- Lower part of a drone's slide-out battery case; a lid closes it at z 29.1. 60,000 a year.
- Datum, mm: x left, y aft, z up from the ground.
- Bay: open at the tail, rails at x ±12.5 with tops at z 10.3, side guides 33.6 apart at z 20.7, roof z 30.4. Usable from y −14 to 66. Its mouth, aft of y 57.5, is 35.2 wide.
- Contents: two stacked cells, each 30 x 55 x 8, needing 1.5 to swell. An upright board 30.4 x 17.4 x 1 has its front face at y −9.6. Its micro-USB port, 7.5 x 2.5, faces down at y −10.85, with a charge lamp at x 7.
- Socket: 8.4 wide neck through the front wall, from z 25.5 up. Plugging force must not reach the cells.
- Bay floor near the catch: z 8.3 to 10.1, shoulders at y 53.1, from 6.4 to 10.1 either side of centre, and an open slot between them.
- Released by one thumb, under 15 N.

The cells take up most of the bay, so the latch has to be part of the tray. ABS suits a thin case and a tongue that flexes now and then. Walls and floor are 1.0 mm, leaving 1.8 mm above the cells.

The tongue is cut free in the floor behind the cells, 19 wide and 12.7 long. Two barbs hook 0.8 mm behind the bay's shoulders. Lifting them takes 3 × 2200 × 1.58 × 0.8 / 10.3³ = 7.6 N at the barbs, or about 9 N on the thumb pad, with 1.2% strain at the root. The ribbed pad stands 0.8 mm below the bay's floor, where a thumb finds it.

A cross wall keeps the cells off the moving tongue. Slots hold the board upright, clear of the cells, and a notch in the front wall holds the socket's neck and takes the plugging force.

Openings below serve the USB port and the lamp. Bevels at the nose ride up the rails, and ribs at the rear give fingers a hold.

CAD program (build123d, mm):

```python
"""Battery tray."""

import math
from build123d import *

DRAFT = math.tan(math.radians(0.7))
PIN_DRAFT = math.tan(math.radians(0.55))
SEAM = 31.7  # top of the wall over the battery bay
BELLY = 9
FRAME_WALL = 1.3  # thickness of that wall
DECK = SEAM - FRAME_WALL  # roof of the battery bay
PACK_HALF, PACK_FRONT, PACK_REAR, PACK_Z, PACK_TOP, PACK_WALL = 16.8, -13.6, 64.5, 10.3, DECK - 0.3, 1.0
CELL, CELL_Y = (30, 55, 8), 20.5  # 1.8 stays free above the two: 0.3 for their tape, and 1.5 to swell
CHARGER, CHARGER_Y, USB_PORT, CHARGE_LAMP_X = (30.4, 1, 17.4), -9.6, (7.5, 2.5, 5.6), 7  # the port is a micro-USB receptacle
LATCH_ROOT = 63.2
LATCH_TIP = 50.5
LATCH_HALF = 9.5
BARB_Y = 52.9
BARB_H = 1
PAD_HALF, PAD_RIBS, PAD_PROUD = 6, (51.6, 53.8, 56), 1.5
GRIP_RIBS = (58.2, 60.1, 62)
GRIP_H = 0.5
RAIL_X = 12.5
BLADE_SOCKET = (10, 4.8, 3.6)
SOCKET_Z = PACK_TOP - PACK_WALL - BLADE_SOCKET[2]
SOCKET_NECK = 8.4


def mirrored(shape):
    return [shape, shape.mirror(Plane.YZ)]


def oblong(x0, x1, y0, y1, r=0):
    return [(x0, y0, r), (x1, y0, r), (x1, y1, r), (x0, y1, r)]


def outline_edges(corners, inset):
    """The lines and arcs round corners (x, y, radius), moved inward by inset."""
    if sum(a[0] * b[1] - b[0] * a[1] for a, b in zip(corners, corners[1:] + corners[:1])) < 0:
        corners = corners[::-1]
    bends = []
    for k, (x, y, r) in enumerate(corners):
        here = Vector(x, y)
        come = (here - Vector(corners[k - 1][:2])).normalized()
        go = (Vector(corners[(k + 1) % len(corners)][:2]) - here).normalized()
        turn = math.atan2(come.cross(go).Z, come.dot(go))
        inward, way = Vector(-come.Y, come.X), math.copysign(1, turn)
        tip = here + (inward - come * math.tan(turn / 2)) * inset
        r = r and max(r - way * inset, 0.15)
        start, end = tip - come * r * abs(math.tan(turn / 2)), tip + go * r * abs(math.tan(turn / 2))
        centre = start + inward * way * r
        bends.append((start, centre + (tip - centre).normalized() * r if r else None, end))
    edges = []
    for (start, middle, end), following in zip(bends, bends[1:] + bends[:1]):
        if middle is not None:
            edges.append(Edge.make_three_point_arc(start, middle, end))
        if (following[0] - end).length > 1e-5:
            edges.append(Edge.make_line(end, following[0]))
    return edges


def slab(corners, *levels):
    """An outline drawn through levels (height, inset), with flat and conical sides."""
    rings = [[Pos(0, 0, z) * edge for edge in outline_edges(corners, inset)] for z, inset in levels]
    faces = [Face(Wire(rings[0])), Face(Wire(rings[-1]))]
    for low, high in zip(rings, rings[1:]):
        for a, b in zip(low, high):
            flat = a.geom_type == GeomType.LINE
            faces.append(Face(Wire.make_polygon([a @ 0, a @ 1, b @ 1, b @ 0])) if flat else Shell.make_loft([Wire([a]), Wire([b])], ruled=True).face())
    return Solid(Shell(faces))


def rib(corners, tip, root, draft=DRAFT):
    """An outline that is true at height tip and grows by the draft toward height root."""
    return slab(corners, (tip, 0), (root, -abs(root - tip) * draft))


def across(corners, half):
    """A side outline (y, z, radius) drawn out to both sides along x."""
    return Plane.YZ.location * slab(corners, (-half, 0), (half, 0))


def pack_plan():
    return oblong(-PACK_HALF, PACK_HALF, PACK_FRONT, PACK_REAR, 2)


def pack_room():
    rim = PACK_TOP - PACK_WALL
    return slab(pack_plan(), (PACK_Z + PACK_WALL, PACK_WALL + (rim - PACK_Z) * DRAFT), (rim + 1, PACK_WALL))


def socket_notch():
    """The socket's neck lies in it, so that the wall takes the push and the pull of the plug."""
    return rib(oblong(-SOCKET_NECK / 2 - 0.05, SOCKET_NECK / 2 + 0.05, PACK_FRONT - 1, PACK_FRONT + 2), SOCKET_Z, PACK_TOP)


rim, floor, end = PACK_TOP - PACK_WALL, PACK_Z + PACK_WALL, CELL_Y + CELL[1] / 2
nose, port_y = PACK_FRONT + (rim - PACK_Z) * DRAFT, CHARGER_Y - USB_PORT[1] / 2
with BuildPart() as tray:
    add(slab(pack_plan(), (PACK_Z, (rim - PACK_Z) * DRAFT), (rim, 0)))
    add(pack_room(), mode=Mode.SUBTRACT)
    lead_in = across([(nose - 1, PACK_Z - 1, 0), (nose + 1.7, PACK_Z - 1, 0), (nose - 1, PACK_Z + 1.7, 0)], 6)
    add(mirrored(Pos(RAIL_X, 0) * lead_in), mode=Mode.SUBTRACT)
    add(rib(oblong(0.6 - PACK_HALF, PACK_HALF - 0.6, end + 0.4, end + 1.3), rim - 1.5, floor - 0.5))  # shuts the cells off from the latch's slot
    for y in (CHARGER_Y - 1.15, CHARGER_Y + CHARGER[1] + 0.15):  # slots of the board, which stands clear of the cells
        add(mirrored(rib(oblong(PACK_HALF - 3, PACK_HALF - 0.6, y, y + 1), floor + 7, floor - 0.5)))
    add(socket_notch(), mode=Mode.SUBTRACT)
    with Locations((0, port_y, PACK_Z)):
        Box(USB_PORT[0] + 0.4, USB_PORT[1] + 0.2, 3 * PACK_WALL, mode=Mode.SUBTRACT)
        with Locations((CHARGE_LAMP_X, 0)):
            Cylinder(0.6, 3 * PACK_WALL, mode=Mode.SUBTRACT)
    for y in GRIP_RIBS:
        add(mirrored(rib(oblong(PACK_HALF - 0.6, PACK_HALF + GRIP_H - 0.25, y - 0.3, y + 0.3, 0.25), PACK_Z + 1, rim, PIN_DRAFT)))
    # the latch: a tongue cut free in the floor, with a ribbed thumb pad between two barbs that ride in on their ramps
    gap = slab(oblong(-LATCH_HALF - 1, LATCH_HALF + 1, LATCH_TIP - 1, LATCH_ROOT), (PACK_Z - 1, 0), (floor + 1, 0))
    add(gap - slab(oblong(-LATCH_HALF, LATCH_HALF, LATCH_TIP, LATCH_ROOT + 1), (PACK_Z - 2, 0), (floor + 2, 0)), mode=Mode.SUBTRACT)
    barb = across([(LATCH_TIP, PACK_Z, 0), (BARB_Y - 0.6, PACK_Z - BARB_H, 0), (BARB_Y, PACK_Z - BARB_H, 0), (BARB_Y, PACK_Z, 0)], (LATCH_HALF - PAD_HALF) / 2)
    add(mirrored(Pos((LATCH_HALF + PAD_HALF) / 2, 0) * barb))
    for y in PAD_RIBS:
        add(slab(oblong(-PAD_HALF - 0.1, PAD_HALF + 0.1, y - 0.55, y + 0.55), (BELLY - PAD_PROUD, 0.25), (BELLY - PAD_PROUD + 0.25, 0.05), (PACK_Z, 0)))

result = tray.part
```
